Under a drone's 16 litre spray tank, a neck points down and needs a cap that leads the liquid to the pump. From the neck's lip as datum, the neck is 40 mm outside, 28 mm inside and 24 mm long. Its outside thread has a 5 mm pitch and two turns, between 7.5 and 17.5 mm from the lip, and stands 2 mm high. It is right-handed and 1 mm wide at its crest, with 60° between its flanks. A flat gasket, 41.6 mm across and 2 mm thick, seals on the lip and must stay in the cap when it is removed.

A strainer screws in from inside and a hose elbow from outside, each with 7 mm of G1/4 thread. The head of liquid is about 0.03 bar. Users open the cap by hand with wet gloves to clean the strainer. It must resist crop chemicals. The ground is 88 mm below the lip; 1,500 caps a year.

Polypropylene stands crop chemicals and moulds well. The cap's thread is cut on a lathe after moulding, which at 1,500 a year saves an unscrewing core in the tool.

The top is 2.5 mm thick and the skirt 21 mm deep, enough to cover both turns of the neck's thread. The skirt's wall is 3.5 mm, so that about 1.5 mm remains outside the thread groove; with 0.03 bar inside, that suffices. The inside is 41.2 mm across, slightly less than the gasket, which therefore stays put when the cap comes off. Twelve round ribs give wet gloves a grip.

A boss stands 15 mm out from the inner face and is tapped G1/4 right through. The strainer takes 7 mm from inside and the elbow 7 mm from outside, so their ends don't meet. The boss has 2.5 mm of wall round the thread.

CAD program (CadQuery, mm):

```python
"""Outlet cap, drawn upside down: its boss points up here, and down on the tank. With the gasket squeezed, the neck's lip is at z = -1.7."""

import math
import cadquery as cq

DRAFT = 1.0  # degrees, on moulded walls
LEAST_DRAFT = 0.6  # in bores and on faces that bear
LEAD_IN = 0.5
THREAD_ANGLE = 60
RELIEF_PLAY = 0.2
OUTLET_D = 40
NECK_PITCH = 5
NECK_THREAD_Z = -17.5
NECK_RIDGE_H = 2
NECK_CREST = 1
CAP_WALL, CAP_SKIRT, CAP_DEPTH, CAP_RELIEF_W, CAP_PLAY, CAP_RIBS, CAP_RIB_R = 2.5, 3.5, 21, 7.5, 0.6, 12, 1.5
GASKET_T = 2
GASKET_SQUEEZE = 0.3
PORT_D = 13.16
PORT_L = 15


def tan(degrees):
    return math.tan(math.radians(degrees))


def turned(*corners):
    """A solid of revolution about Z through (radius, z)."""
    return cq.Workplane("XZ").polyline(corners).close().revolve(360, (0, 0, 0), (0, 1, 0))


def half_turn(root, outer, crest, pitch):
    """Half a turn of a right-hand thread about Z, from +X at z = 0; root and outer are radii."""
    inner = root - 0.3
    foot = crest / 2 + (outer - inner) * tan(THREAD_ANGLE / 2)
    helix = cq.Wire.makeHelix(pitch, pitch / 2, inner)
    return (
        cq.Workplane("XZ")
        .polyline([(inner, -foot), (outer, -crest / 2), (outer, crest / 2), (inner, foot)])
        .close()
        .sweep(helix, isFrenet=True)
    )


def cap_moulding(neck_d, boss):
    """A ribbed cap before its thread is cut; z = 0 is the inside of its top, and boss stands outside round the hole."""
    r, slope = neck_d / 2 + CAP_PLAY, tan(LEAST_DRAFT)
    outer, mouth = r + CAP_SKIRT, r + CAP_DEPTH * slope
    foot = outer + (CAP_DEPTH + CAP_WALL) * tan(DRAFT)
    top = PORT_D / 2 + CAP_WALL
    shell = (
        turned(
            (0, 0),
            (r, 0),
            (mouth, LEAD_IN - CAP_DEPTH),
            (mouth + LEAD_IN, -CAP_DEPTH),
            (foot, -CAP_DEPTH),
            (outer, CAP_WALL),
            (0, CAP_WALL),
        )
        .faces(">Z")
        .edges()
        .fillet(2)
    )
    ribs = (
        cq.Workplane("XY", origin=(0, 0, -CAP_DEPTH))
        .polarArray(foot, 0, 360, CAP_RIBS)
        .circle(CAP_RIB_R)
        .extrude(CAP_DEPTH, taper=2 * DRAFT)
    )
    return shell.union(ribs).union(turned((0, 0), (top + LEAD_IN, 0), (top, boss), (0, boss)))


CAP_GROOVE_H = NECK_RIDGE_H + CAP_PLAY
CAP_GROOVE_W = NECK_CREST + 2 * CAP_PLAY * (1 - tan(THREAD_ANGLE / 2))
CAP_GROOVE_Z = NECK_THREAD_Z - GASKET_T + GASKET_SQUEEZE + CAP_PLAY - 0.05  # lifted by the gasket


def screw_cap(neck_d, boss):
    """The thread is turned after moulding, for want of an unscrewing core"""
    crest = neck_d / 2 + CAP_GROOVE_H
    relief = (
        cq.Workplane("XY", origin=(0, 0, -GASKET_T - CAP_RELIEF_W))
        .circle(crest + RELIEF_PLAY / 2)
        .extrude(CAP_RELIEF_W)
    )
    cap = cap_moulding(neck_d, boss).cut(relief)
    groove = half_turn(neck_d / 2, crest, CAP_GROOVE_W, NECK_PITCH)
    for half in range(-2, 5):
        cap = cap.cut(
            groove.rotate((0, 0, 0), (0, 0, 1), 180 * half).translate((0, 0, CAP_GROOVE_Z + half * NECK_PITCH / 2))
        )
    return cap


result = screw_cap(OUTLET_D, PORT_L).faces(">Z").workplane(origin=(0, 0, PORT_L)).hole(PORT_D)
```
